Inside a robot's forearm, the outermost of three nested shafts turns the wrist's roll reducer. That shaft is your part.

Measure along its axis from the rear face of its ball bearing.
- Gear wheel: bore 50, from −28 to 0, with a key 8 × 7 × 20, sunk 4.
- Ball bearing: bore 50, from 0 to 16. The bearing goes on at the bench, the wheel after it from the rear.
- Bulkhead: bore 60, from 650 on. In it a lip seal for 50 mm, from 656 to 664, is fitted before the reducer.
- Reducer input: bore 50.04, from 671 to 730, with the same size of key. It must slide on.
- The next shaft, up to 37 mm thick, turns inside yours at another speed along its whole length.

Torque is 16 N m continuous and 41 N m at peak, reversing, at up to 1,800 rpm. One per robot; 400 a year.

Torque is no trouble here: at the 50 mm journals 41 N m gives under 3 MPa. What shapes the part is the shaft inside it and what slides over it.

I start from precision tube in 42CrMo4, 54 mm outside and 39 inside, because drilling a bore this long in solid bar would be slow and wander. The bore clears the inner shaft by 1 mm all round.

The shaft is 730 mm long, from −25 to 705. Its rear journal is ground to 50.02 mm and ends at a shoulder at 16, so wheel and bearing are pressed over a short seat. The middle stays at 54 mm up to 647, just short of the bulkhead.

The front journal is 50.00 mm. The seal runs on it, and the reducer's input slides over its last 34 mm.

Left untreated, this journal would be too soft for the seal. At 1,800 rpm it passes the lip at 4.7 m/s, for which seal makers ask for 55 HRC; quenched and tempered 42CrMo4 has about 30. So once turned, it is induction-hardened to at least 55 HRC from 652 to 668, about 1 mm deep, and then ground.

The 0.3 mm lead-in at the front end is also too small to open the seal's lip, and the keyseat's edges would cut it. So the seal goes on over a fitting sleeve with a 0.5 mm wall, which covers both and tapers to 46 mm ahead of the shaft. The sleeve comes off before the key is put in.

Each end has a keyseat. Only 1.5 mm of wall remains under it, which the low torque allows. The usual 14 × 9 key for a 50 mm shaft, sunk 5.5 mm, would leave none.

The part in build123d (millimetres):

```python
"""Roll shaft, along Z. The rear face of its ball bearing, the brief's datum, lies at z = 245."""

import math
from collections import namedtuple
from build123d import *

def polar(r, angle, at=(0, 0)):
    return at[0] + r * math.cos(math.radians(angle)), at[1] + r * math.sin(math.radians(angle))


def oblong(u0, u1, v0, v1, r=0):
    return [(u0, v0, r), (u1, v0, r), (u1, v1, r), (u0, v1, r)]


FOREARM_LENGTH = 1225
GRIP = 0.02  # on a shaft that is pressed in
BEARINGS = {"6702": (15, 21, 4), "6802": (15, 24, 5), "6902": (15, 28, 7), "6002": (15, 32, 9), "6007": (35, 62, 14), "6808": (40, 52, 7), "6910": (50, 72, 12), "6010": (50, 80, 16), "6820": (100, 125, 13)}
Key = namedtuple("Key", "w h length sunk")  # DIN 6885 A
SHORT_KEY = Key(6, 6, 14, 3.5)
KEY_8 = Key(8, 7, 20, 4)
Teeth = namedtuple("Teeth", "module count start end")
BEND_GEAR, BEND_IDLER, BEND_WHEEL = [Teeth(2, count, 177, 193) for count in (24, 34, 40)]
ROLL_BEARING = 245
COLLAR_FACE = 905
BULKHEAD = (30, COLLAR_FACE - 10)
ROLL_SHAFT = (50, 39, 220, 950)
BEND_SHAFT = (35, 22, 172, FOREARM_LENGTH - 31)
TWIST_BEARINGS = (BEND_SHAFT[2], BEND_SHAFT[3] - BEARINGS["6902"][2])
# The seal's track, from z = 897 to 913, is induction-hardened to at least 55 HRC before the front journal is ground
ROLL_STEPS = [(50 + GRIP, ROLL_BEARING + BEARINGS["6010"][2]), (54, BULKHEAD[1] - 3), (50, ROLL_SHAFT[3])]
ADD = Mode.ADD
CUT = Mode.SUBTRACT
WAY = {"X": Vector(1, 0, 0), "Y": Vector(0, 1, 0), "Z": Vector(0, 0, 1)}
ORIGIN = [(0, 0)]


def point(axis, at, t):
    return Vector({"X": (t, at[0], at[1]), "Y": (at[0], t, at[1]), "Z": (at[0], at[1], t)}[axis])


def plane(axis, at=(0, 0), t=0.0, way=1):
    """The plane across an axis at t, looking along it (way 1) or back (-1)."""
    return Plane(point(axis, at, t), x_dir=WAY["Y" if axis == "X" else "X"], z_dir=WAY[axis] * way)


def corners(outline):
    """Each corner as the start, middle and end of its arc; a sharp one three times the same."""
    found = []
    for before, here, after in zip(outline[-1:] + outline[:-1], outline, outline[1:] + outline[:1]):
        p, r = Vector(*here[:2]), here[2] if len(here) > 2 else 0
        a, b = (Vector(*before[:2]) - p).normalized(), (Vector(*after[:2]) - p).normalized()
        half = math.acos(max(-1, min(1, a.dot(b)))) / 2
        found.append((p + a * (r / math.tan(half)), p + (a + b).normalized() * (r / math.sin(half) - r), p + b * (r / math.tan(half))) if r else (p, p, p))
    return found


def sketch(outline, place):
    """The face within an outline; place turns (u, v) into a point."""
    arcs, edges = [[place((p.X, p.Y)) for p in arc] for arc in corners(outline)], []
    for (start, middle, end), following in zip(arcs, arcs[1:] + arcs[:1]):
        if (end - start).length > 1e-6:
            edges.append(Edge.make_three_point_arc(start, middle, end))
        if (following[0] - end).length > 1e-6:
            edges.append(Edge.make_line(end, following[0]))
    return Face(Wire(edges))


def prism(axis, outline, start, end, mode=ADD, draft=0, edge=0, both=False):
    """An outline extruded from start to end, narrowing by its draft, with its far edge (or both) rounded."""
    way = WAY[axis] * math.copysign(1, end - start)
    face = sketch(outline, lambda p: point(axis, p, start))
    if face.normal_at().dot(way) < 0:
        face = sketch(outline[::-1], lambda p: point(axis, p, start))
    with BuildPart() as block:
        extrude(face, abs(end - start), taper=draft)
        if edge:
            rims = block.edges().group_by(Axis((0, 0, 0), way))
            fillet(rims[-1] + rims[0] if both else rims[-1], edge)
    add(block.part, mode=mode)


def turned(axis, section, places=ORIGIN, mode=ADD, angles=(0, 360)):
    """A section revolved about the axis at each place."""
    face = sketch(section, lambda p: point(axis, polar(p[0], angles[0]), p[1]))
    with BuildPart() as round_body:
        revolve(face, Axis((0, 0, 0), WAY[axis] * (-1 if axis == "Y" else 1)), angles[1] - angles[0])
    with Locations(*[point(axis, at, 0) for at in places]):
        add(round_body.part, mode=mode)


def rod(axis, d, start, end, places=ORIGIN, mode=ADD):
    with Locations(*[plane(axis, at, (start + end) / 2).location for at in places]):
        Cylinder(d / 2, abs(end - start), mode=mode)


def holes(axis, d, start, end, places=ORIGIN):
    rod(axis, d, start, end, places, CUT)


def chained(start, lands):
    """Steps from diameters and the places where each ends."""
    return [(d, begin, end) for (d, end), begin in zip(lands, [start] + [end for _, end in lands])]


def stepped(outside, inside=(), lead=0.5):
    """The section of a turned piece from its steps, with a lead-in at each end."""
    def side(steps, way):
        line = [(d / 2, t) for d, start, end in steps for t in (start, end)]
        (r0, t0), (r1, t1) = line[0], line[-1]
        return [(r0 - way * lead, t0), (r0, t0 + lead), *line[1:-1], (r1, t1 - lead), (r1 - way * lead, t1)]
    return side(outside, 1) + (side(inside, -1)[::-1] if inside else [(0, outside[-1][2]), (0, outside[0][1])])


def key_outline(key, middle):
    return oblong(-key.w / 2, key.w / 2, middle - key.length / 2, middle + key.length / 2, key.w / 2)


def key_seat(key, d, middle):
    """A keyseat on the +X side of a shaft along Z."""
    prism("X", key_outline(key, middle), d / 2 - key.sunk, d, CUT)


def shaft_keys(sizes, key):
    """The key at each end, and its middle."""
    if sizes == BEND_SHAFT:  # both keep off the bearing seats in its bore
        return [(key, BEND_WHEEL.start + key.length / 2 + 2), (SHORT_KEY, TWIST_BEARINGS[1] - SHORT_KEY.length / 2 - 2)]
    return [(key, sizes[2] + key.length / 2 + 2), (key, sizes[3] - key.length / 2 - 2)]


sizes = ROLL_SHAFT
lands = ROLL_STEPS
key = KEY_8

d, bore, start, end = sizes
with BuildPart() as shaft:
    turned("Z", stepped(chained(start, lands), lead=0.3))
    if bore:
        holes("Z", bore, start, end)
    for size, middle in shaft_keys(sizes, key):
        key_seat(size, d, middle)

result = shaft.part
```
